A gearmotor charges the springs of our breaker, but the same pinion shaft can also be turned by a hand lever, and the motor must then stand still. A bought one-way clutch takes care of that; your part joins it to the pinion shaft. 500 a year.

All on one axis, measured from the motor's face:

- Motor shaft 17 mm, to 20 mm. The clutch sits on it from 8 to 20 mm; its outer ring is 40 mm in diameter and needs a light press fit.
- Pinion shaft 19.95 mm, from 22 mm onward. It is pushed in last, from the far side.
- Housing bore 52 mm. The motor's pilot fills it to 3 mm, and the flange of the shaft's bush starts at 42.5 mm.
- Two 12 mm holes, opposite each other in the housing's sides at 32 mm, are the only access once the motor is on.

Torque is 20 N m, 27 N m at the peak, at 20 rpm.

Since the pinion shaft comes in last and only the side holes give access, the joint has to be made from the side. A 5 mm spring pin driven through coupling and shaft does it. At 27 N m each of its shear planes carries 27 / 0.020 = 1.35 kN, about 110 MPa in the hollow pin.

The coupling is turned from C45, 34 mm long, and leaves 0.5 mm to the bush's flange. Its 20 mm bore takes the pinion shaft 20 mm deep. At the motor's end it opens to 39.98 mm over 12 mm, which grips the clutch's outer ring with 0.02 mm of interference.

A plain shoulder behind the clutch would reach in to 20 mm and so also touch the clutch's inner ring, which is about 24 mm across. That ring stands still with the motor while the hand lever turns the coupling, and the two would rub. The shoulder therefore has a recess 34 mm in diameter and 1 mm deep, so that it meets the outer ring only.

Round the clutch the outside is 48 mm. That leaves a 4 mm wall to hold the ring and 2 mm of air to the housing. Over the other half it steps down to 32 mm, so a standard pin 32 mm long ends flush and cannot catch the housing as it turns.

The model, in CadQuery:

```python
"""Motor coupling. z = 0 is its end on the pinion shaft, 42 mm from the motor's face; z runs toward the motor."""

import cadquery as cq

PRESS = 0.04  # interference of a full press fit; the clutch's light one takes half
HUB_D = 50
LAY_D = 20
COUPLING_X = -106
COUPLING_L = 34
COUPLING_PIN_X = -116
COUPLING_D = 48
MOTOR_CLUTCH_D = 40
MOTOR_CLUTCH_W = 12
CLUTCH_RECESS_D = 34
CLUTCH_RECESS_L = 1

coupling = (
    cq.Workplane("XY")
    .circle(16)
    .extrude(17)
    .faces(">Z")
    .workplane()
    .circle(COUPLING_D / 2)
    .extrude(COUPLING_L - 17)
    .faces(">Z")
    .edges()
    .chamfer(0.5)
    .edges(cq.selectors.RadiusNthSelector(0))
    .edges(">Z")
    .fillet(1)
    .faces(">Z")
    .workplane()
    .cboreHole(LAY_D, MOTOR_CLUTCH_D - PRESS / 2, MOTOR_CLUTCH_W)
)

# Recess that keeps the shoulder off the clutch's inner ring
recess = (
    cq.Workplane("XY", origin=(0, 0, COUPLING_L - MOTOR_CLUTCH_W - CLUTCH_RECESS_L))
    .circle(CLUTCH_RECESS_D / 2)
    .extrude(CLUTCH_RECESS_L)
)

# Cross hole for the spring pin
cross_holes = (
    cq.Workplane("YZ", origin=(0, 0, COUPLING_X - COUPLING_PIN_X))
    .circle(5 / 2)
    .extrude(HUB_D / 2, both=True)
)

result = coupling.cut(recess).cut(cross_holes)
```
